Cranking a circuit breaker in or out moves a nut, and the nut must turn a cross shaft. Design the toothed link between them. The datum is the shaft's axis, with the breaker connected.

- The shaft's pinion has 24 teeth of module 1.5, 20° pressure angle, 20 mm wide. One tooth leans 6° rearward from straight up.
- The link passes above the pinion and travels 90 mm rearward from the datum position.
- It is carried on a flat seat 16.5 mm above the axis, with M5 threads 156 and 170 mm ahead of it. The seat ends 116 mm ahead.
- The breaker's cover passes 25.2 mm above the axis. A separate fixed keeper bears on the link's back and holds it in mesh.
- Tooth force is 590 N.
- Slow, greased, a few strokes a year. Quantity: 2,000 yearly.

Bright C45 bar, 20 x 8 mm, already has the pinion's width and a smooth back for the keeper. It only has to be sawn to 193 mm, toothed and drilled, then phosphated to hold grease.

- The teeth are on the underside, with their tips level with the seat. That puts the pitch line 18 mm above the axis, the pinion's pitch radius.
- There are 27 tooth spaces, from 111 mm ahead of the axis to 11 mm behind it. The mesh uses 90 mm of them, so spare teeth remain at both ends of the travel.
- With all 590 N on the tip of one tooth, the worst section lies 1.6 mm below the tip: 6 x 590 x 1.6/(20 x 2.34²) = 52 MPa. C45 carries that without hardening.
- The back is 24.5 mm above the axis, only 0.7 mm under the cover. Projecting screw heads would strike it, so both holes are countersunk.

The part in CadQuery (millimetres):

```python
"""Rack, with the breaker connected. y runs rearward and z up; the cross shaft's axis lies at y = 232, z = 31."""

from math import pi, radians, tan
import cadquery as cq

BACKLASH = 0.06  # off a tooth's thickness, in modules
NUT_Y, NUT_SCREWS = (54, 97.9), [(0, 62), (0, 76)]  # y of the nut's front and rear ends; its screws (x, y)
CROSS_SHAFT = (232, 31)
RACK_MODULE, PINION_TEETH = 1.5, 24
PINION_R = RACK_MODULE * PINION_TEETH / 2
RACK_Z, RACK_T = CROSS_SHAFT[1] + PINION_R - RACK_MODULE, 8
HOOK_ANGLE = 84
RACK_GAPS = [CROSS_SHAFT[0] + radians(90 - HOOK_ANGLE) * PINION_R + k * pi * RACK_MODULE for k in range(-24, 3)]

pitch, depth = pi * RACK_MODULE, 2.25 * RACK_MODULE
mouth = pitch / 4 + RACK_MODULE * tan(radians(20)) + BACKLASH * RACK_MODULE / 2
floor = mouth - depth * tan(radians(20))

bar = cq.Workplane("XY", origin=(0, NUT_Y[0], RACK_Z)).box(
    20, CROSS_SHAFT[0] + 15 - NUT_Y[0], RACK_T, centered=(True, False, False)
)

gaps = cq.Workplane("YZ")
for y in RACK_GAPS:
    gaps = gaps.polyline(
        [(y - mouth, RACK_Z), (y + mouth, RACK_Z), (y + floor, RACK_Z + depth), (y - floor, RACK_Z + depth)]
    ).close()
gaps = gaps.extrude(10, both=True)

result = (
    bar.cut(gaps)
    .copyWorkplane(cq.Workplane("XY", origin=(0, 0, RACK_Z + RACK_T)))
    .pushPoints(NUT_SCREWS)
    .cskHole(2 * 2.75, 2 * 5.6, 90)
)
```
